Lower half of the case of a drone's slide-in battery. It carries three lithium pouch cells and is handled, dropped and plugged in by its owner. 30,000 a year.

Centreline datum; y rearward, z up from the aircraft's seam:
- Lid: meets it at z -8. Common outline: 34 mm wide from y -76, 49.8 mm from y -66, 58 mm from y 90.2 to 103.5. The lid's rim is rebated 0.8 mm high, from 0.6 mm inside the outline.
- Aircraft: slide rails at z -34.2, x ±15; mouth 50.2 mm wide with its sill at z -34.15. The nose must stay above z -15.
- Cells: stack of 45 x 136 x 25.5 mm, middle at y 10, tabs 4 mm forward. The three are glued to each other and to the tray's floor.
- Protection board: 40 x 1.6 mm, upright, rear face at y -62.
- Connector: 24 x 8 mm, centred on z -8, with a flange 29 x 2 mm at y -74.6. Its plugging force must not reach the cells.
- Latch: hook 12 mm wide, y 81.7 to 86.5; thumb tab 18 mm wide, y 92.6 to 98.2; both point down.

Lithium cells in a case that gets dropped want a tough, flame-retardant plastic: PC-ABS V0, moulded with 1.3 mm walls. The floor lies at z -34, 0.2 mm above the rails, and its front edge is rounded by 2 mm and bevelled by 1.4 mm so that it climbs the sill.

A tongue 0.6 mm thick and 0.8 mm high runs round the joint for ultrasonic welding; a pack that can't be opened keeps fingers off the cells. A flat top would spread the welder's energy over the tongue's full 0.6 mm and melt unevenly, so an energy director runs along it: a ridge 0.4 mm high with a 60° tip, 0.04 mm wide at its crest. The lid first stands 0.4 mm too high on the ridge, and sinks to z -8 as it melts.

The connector's flange sits between the nose's wall and two ribs, with 0.1 mm of play each way. Plugging in and pulling out load those and not the cells' tabs. Ribs 12 mm high back the protection board. Those at the stack's ends are 2.8 mm high and stop only the lowest cell; the glue keeps the other two from sliding onto their tabs. About 0.8 mm stays free beside the cells.

The rear end is deeper, down to z -38, to make room for the thumb tab. Two windows let hook and tab through with 0.3 mm all round.

The part in FreeCAD (millimetres):

```python
"""Battery tray."""

import math
import FreeCAD as App
import Part
from FreeCAD import Vector

SHUT_OFF = 3
CORNER_R = 0.75
BELLY_DEPTH = (7, 12, 21, 32, 38, 38, 38, 38, 38, 38, 38, 38, 38, 38)
BELLY = -max(BELLY_DEPTH)
MOUTH_Y = 90
PACK_W, PACK_Y, PACK_Z, PACK_SPLIT, PACK_WALL, PACK_DRAFT = 49.8, -66, (-34, -1.6), -8, 1.3, 0.7
PACK_NOSE_W, PACK_NOSE_Y, PACK_NOSE_Z = 34, -76, -14.5
CAP_W, CAP_Y, CAP_Z = 58, (MOUTH_Y + 0.2, 103.5), (BELLY, -0.4)
PACK_EDGE, CAP_EDGE = PACK_WALL + CORNER_R, (1.2, 0.8)
CELL, CELL_Y, CELL_TAB = (45, 136, 8.5), 10, 4  # the case leaves the stack 17% to swell
GUARD_W = 40
GUARD_RIB_H = 12
PACK_RIB = 1.3
LEAD_IN = 1.4
DIRECTOR_H, DIRECTOR_TIP = 0.4, 0.04  # ridge on the tongue, which melts in welding
PLUG_W = 24
PLUG_H = 8
FLANGE_T = 2
FLANGE_PLAY = 0.1
HOOK_W = 12
HOOK_Y = (81.7, 86.5)
TAB_W = 18
TAB_Y = (92.6, 98.2)


def plate(w, l, r, x=0, y=0, z=0):
    """A level rectangle with round corners."""
    corners = ((1, 1), (-1, 1), (-1, -1), (1, -1))
    if not r:
        points = [Vector(x + i * w / 2, y + j * l / 2, z) for i, j in corners]
        return Part.makePolygon(points + points[:1])
    arcs = []
    for n, (i, j) in enumerate(corners):
        centre = Vector(x + i * (w / 2 - r), y + j * (l / 2 - r), z)
        arcs.append(Part.makeCircle(r, centre, Vector(0, 0, 1), 90 * n, 90 * n + 90))
    edges = []
    for n, arc in enumerate(arcs):
        edges += [Part.makeLine(arcs[n - 1].Vertexes[1].Point, arc.Vertexes[0].Point), arc]
    return Part.Wire(edges)


def tapered(w, l, r, x, y, z, h, draft):
    """A block which rises (or hangs) by h from a plate at z, and whose sides lean in by draft."""
    d = abs(h) * math.tan(math.radians(draft))
    end = plate(w - 2 * d, l - 2 * d, r - d if r else 0, x, y, z + h)
    return Part.makeLoft([plate(w, l, r, x, y, z), end], True, True)


def both_sides(*shapes):
    return [*shapes, *(s.mirror(Vector(0, 0, 0), Vector(1, 0, 0)) for s in shapes)]


def rib(x0, x1, y, thick, z0, z1, draft=0.6):
    """A straight rib along x with its middle at y, so thick at z0, which thins toward z1."""
    return tapered(x1 - x0, thick, 0, (x0 + x1) / 2, y, z0, z1 - z0, draft)


def level(edges, z):
    """Those that lie flat at this height."""
    return [e for e in edges if all(abs(v.Z - z) < 0.001 for v in e.Vertexes)]


PACK_FLOOR = PACK_Z[0] + PACK_WALL
GUARD_Y = CELL_Y - CELL[1] / 2 - CELL_TAB
FLANGE_Y = PACK_NOSE_Y + PACK_WALL + FLANGE_PLAY


def pack_form(side, inset=0, high=None, lean=0):
    """One half of the battery's case (tub, stepped nose and the deeper rear cap), smaller all round by inset; or a slice of it so high, whose sides lean in."""
    ends = (PACK_Z[1], PACK_Z[1], CAP_Z[1]) if side > 0 else (PACK_Z[0], PACK_NOSE_Z, CAP_Z[0])
    outlines = ((PACK_W, PACK_Y, CAP_Y[0] + 5, 3), (PACK_NOSE_W, PACK_NOSE_Y, PACK_Y + 8, 2.5), (CAP_W, *CAP_Y, 2.5))
    form = None
    for (w, y0, y1, r), end in zip(outlines, ends):
        h = high or abs(end - PACK_SPLIT) - inset
        tub = tapered(w - 2 * inset, y1 - y0 - 2 * inset, r - inset, 0, (y0 + y1) / 2, PACK_SPLIT, side * h, lean if high else PACK_DRAFT)
        if not high:
            edge = CAP_EDGE[side > 0] if w == CAP_W and not inset else PACK_EDGE - inset
            tub = tub.makeFillet(edge, level(tub.Edges, end - side * inset))
        form = form.fuse(tub).removeSplitter() if form else tub
    return form


def plug_notch(side):
    """The connector's notch in the nose of lid (1) or tray (-1); it widens toward the joint."""
    z = PACK_SPLIT + side * (PLUG_H + 0.1) / 2
    return tapered(PLUG_W + 0.1, 3.6, 0, 0, PACK_NOSE_Y + 0.8, z, -side * (PLUG_H / 2 + 1.5), -SHUT_OFF)


def pack_ribs(y, x0, x1, z0, z1):
    """A cross rib on each side of the case, with its front face at y."""
    return both_sides(rib(x0, x1, y + PACK_RIB / 2, PACK_RIB, z0, z1))


def flange_ribs(z0):
    """Behind the connector's flange; they and the nose's wall take the force of plugging in and pulling out."""
    return pack_ribs(FLANGE_Y + FLANGE_T + FLANGE_PLAY, PLUG_W / 2 + FLANGE_PLAY, PACK_NOSE_W / 2 - PACK_WALL + 0.3, z0, PACK_SPLIT)


tray = pack_form(-1)
# lead-in for the sill
size = LEAD_IN + 0.3
diamond = [Vector(-PACK_W, PACK_Y + y, PACK_Z[0] + z) for y, z in ((size, 0), (0, size), (-size, 0), (0, -size), (size, 0))]
tray = tray.cut(Part.Face(Part.makePolygon(diamond)).extrude(Vector(2 * PACK_W, 0, 0)))
tray = tray.cut(pack_form(-1, PACK_WALL)).removeSplitter()
# tongue of the ultrasonic joint
tongue = pack_form(1, PACK_WALL / 2 + 0.05, 0.8).cut(pack_form(1, PACK_WALL, 0.8))
tray = tray.fuse(tongue).removeSplitter()
# its energy director, drawn from the tip down along the middle of the tongue, then lifted onto it
middle = (PACK_WALL / 2 + 0.05 + PACK_WALL) / 2
ridge = pack_form(-1, middle - DIRECTOR_TIP / 2, DIRECTOR_H, -30).cut(pack_form(-1, middle + DIRECTOR_TIP / 2, DIRECTOR_H, 30))
tray = tray.fuse(ridge.translated(Vector(0, 0, 0.8 + DIRECTOR_H))).removeSplitter()
# ribs at the cells' ends, behind the protection board and behind the connector's flange
flank = PACK_W / 2 - PACK_WALL + 0.2
ribs = []
for y in (CELL_Y - CELL[1] / 2 - PACK_RIB - 0.3, CELL_Y + CELL[1] / 2 + 0.3):
    ribs += pack_ribs(y, TAB_W / 2 + 3, flank, PACK_FLOOR, PACK_FLOOR + 2.8)
ribs += pack_ribs(GUARD_Y + 0.2, GUARD_W / 2 - 2.4, flank, PACK_FLOOR, PACK_FLOOR + GUARD_RIB_H)
ribs += flange_ribs(PACK_NOSE_Z + PACK_WALL)
tray = tray.multiFuse(ribs).removeSplitter()
# windows for hook and tab, and the notch for the connector
hook_window = Part.makeBox(HOOK_W + 0.6, HOOK_Y[1] - HOOK_Y[0] + 0.6, 2, Vector(-HOOK_W / 2 - 0.3, HOOK_Y[0] - 0.3, PACK_FLOOR - 2))
tab_outline = plate(TAB_W + 0.6, TAB_Y[1] - TAB_Y[0] + 0.6, 1.3, 0, (TAB_Y[0] + TAB_Y[1]) / 2, CAP_Z[0])
tab_window = Part.Face(tab_outline).extrude(Vector(0, 0, 2))
tray = tray.cut(hook_window).cut(tab_window).cut(plug_notch(-1))

result = tray.removeSplitter()
Part.show(result)
```
